Leaks in a dryer's sliding drawer collect on its base plate, a 304 sheet with upright lips along both sides, and this part closes the front of that shallow tray. The lips are 370 mm apart inside and meet the plate in bends of 4 mm inner radius; measured from the plate's front edge, bolt heads whose holes must stay outside the tray end at 19 mm and rubber mounts begin at 26 mm, and the bowl's supports hang 30 mm above the plate. Water may stand 9 mm deep at the tray's overflow, 600 mm farther back, and must not run out at the front when the cabinet leans forward by 5 mm in a metre; 300 are needed a year.

The dam only has to be tall enough and tight. Leaning forward by 5 mm in a metre raises the water here by 0.6 × 5 = 3 mm, to 12 mm, so I make it 13 mm high. That is still 17 mm below the bowl's supports.

It is a flat strip, 370 × 13 × 2 mm, laser-cut from 304 sheet like the base plate, to which it is welded all along its foot and both ends. The two lower corners have a 4 mm radius and so fill the bends of the lips; square corners would foul the bends and hold the strip off the plate.

Water 12 mm deep pushes on it with only 0.5 × 9,810 × 0.012² × 0.37 = 0.26 N, so strength doesn't decide the thickness. At 2 mm it fits the 7 mm between bolt heads and mounts, with room on both sides.

CAD program (CadQuery, mm):

```python
"""Front dam. Seen from behind; it is welded tight to the base plate and its lips."""

import cadquery as cq

SHEET_T = 2
PLATE_T, PLATE_R = 3, 4  # load-bearing sheet
DRAWER_W = 376
DAM_H = 13

half = DRAWER_W / 2 - PLATE_T
dam = (
    cq.Workplane("XY")
    .box(2 * half, DAM_H, SHEET_T, centered=(True, False, False))
    .edges("|Z")
    .edges("<Y")
    .fillet(PLATE_R)
)

result = dam
```
